- Carries one end of a paper roll on a fixed spindle and lets the roll turn. Its friction is the only drag on the roll.
- Datum: the end face of the roll's cardboard core.
- Core: 76.2 mm bore. The plug is pushed in by hand and pulled out again at each roll change.
- Spindle: 25 mm painted tube that doesn't turn.
- The cradle holding the spindle starts 12 mm outside the datum. The plug must keep the roll centred between two such cradles with about 1 mm of play at each.
- Load: 50 N, half of a 10 kg roll.
- Dry, dusty packing room.
- 800 a year.

The plug has to grip a cardboard core lightly and slide on painted steel, so I mould it in polypropylene. Six ribs, 2.5 mm thick at the flange, carry the core. They taper from 76.3 mm across at the flange to about 75.7 mm at the tip, so the core starts easily and tightens only over the last few millimetres. Chamfers of 5 mm lead it on. The taper also releases the part from a plain two-plate mould.

An 82 mm flange stops the core's end. Outside it a nose brings the plug to 11 mm past the datum, leaving 1 mm to the cradle, so the nose rubs there and the flange stays clear. The bore is 25.5 mm at the nose and opens to 26.5 mm at the inner end, which gives draft and free running on the 25 mm spindle.

The part in OpenSCAD (millimetres):

```openscad
// Core plug.

$fn = 96;

LIGHT_TUBE = 25;
CORE_D = 76.2;
PLUG_FLANGE = 82;
PLUG_WALL = 2.5;
PLUG_DEPTH = 30;
PLUG_NOSE = 8.5;

bore = LIGHT_TUBE / 2 + 0.25;
hub = bore + PLUG_WALL;

rib_height = PLUG_DEPTH - 2;
rib_taper = 0.6;
rib_chamfer = 5;
eps = 0.01;

module plug() {
    rotate_extrude($fn = 180)
        offset(r = -1) offset(delta = 1)
            polygon([
                [bore, -PLUG_WALL - PLUG_NOSE],
                [hub - 0.2, -PLUG_WALL - PLUG_NOSE],
                [hub, -PLUG_WALL],
                [PLUG_FLANGE / 2, -PLUG_WALL],
                [PLUG_FLANGE / 2, 0],
                [hub, 0],
                [hub - 0.5, PLUG_DEPTH],
                [bore + 0.5, PLUG_DEPTH],
                [bore, 3 - PLUG_WALL - PLUG_NOSE]
            ]);
}

// One rib along +x, sunk into the flange by eps
module rib() {
    inset = rib_height * tan(rib_taper);
    inner = hub - 1;
    outer = CORE_D / 2 + 0.04;

    intersection() {
        // side view
        rotate([90, 0, 0])
            linear_extrude(2 * PLUG_WALL, center = true)
                polygon([
                    [inner, -eps],
                    [outer, -eps],
                    [outer, 0],
                    // the top outer edge of each rib
                    [outer - inset + rib_chamfer * sin(rib_taper),
                     rib_height - rib_chamfer * cos(rib_taper)],
                    [outer - inset - rib_chamfer, rib_height],
                    [inner + inset, rib_height],
                    [inner, 0]
                ]);

        // end view
        rotate([90, 0, 90])
            linear_extrude(CORE_D)
                polygon([
                    [-PLUG_WALL / 2, -2 * eps],
                    [PLUG_WALL / 2, -2 * eps],
                    [PLUG_WALL / 2, 0],
                    [PLUG_WALL / 2 - inset, rib_height],
                    [-PLUG_WALL / 2 + inset, rib_height],
                    [-PLUG_WALL / 2, 0]
                ]);
    }
}

union() {
    plug();
    for (a = [0 : 60 : 300])
        rotate([0, 0, a])
            rib();
}
```
